Behind the pull bar of a printer's window door, the door's edge is a hollow box of thin sheet. An M6 screw passes through the box at each end of the bar, and something must keep it from being crushed.
- Two parallel steel sheets, 1.2 mm thick, have their inner faces 16.4 mm apart.
- The M6 screw runs square through both, in 6.6 mm holes.
- It is tightened to 4 kN.
- The nearest side wall of the box is 8.8 mm from the screw's axis.
- Once the box is closed the piece can't be reached, so it must stay in place when the screw is out.
- 80 a year.

A short tube round the screw takes the clamping force straight from one sheet to the other. I cut it 16.4 mm long, the full gap, so that the sheets stay flat when the screw is tightened.

The tube is 10 mm outside with a 1.5 mm wall. Its 7 mm bore clears the M6 screw and leaves a little for misalignment with the sheet holes. The ring's area is 40 mm², so 4 kN gives 100 MPa, well under the 235 MPa yield of S235. Its 5 mm radius leaves 3.8 mm to the side wall.

Steel lets it be welded to one sheet before the box is closed, and so it can't fall out later. Tube stock needs only sawing and deburring; turning it from bar would add work for nothing.

CAD program (CadQuery, mm):

```python
"""Handle spacer."""

import cadquery as cq

SHEET = 1.2
PAN = 20
HANDLE_SPACER = (10, 1.5, PAN - 3 * SHEET)


def make_handle_spacer():
    d, wall, length = HANDLE_SPACER
    return cq.Workplane("XY").circle(d / 2).circle(d / 2 - wall).extrude(length)


result = make_handle_spacer()
```
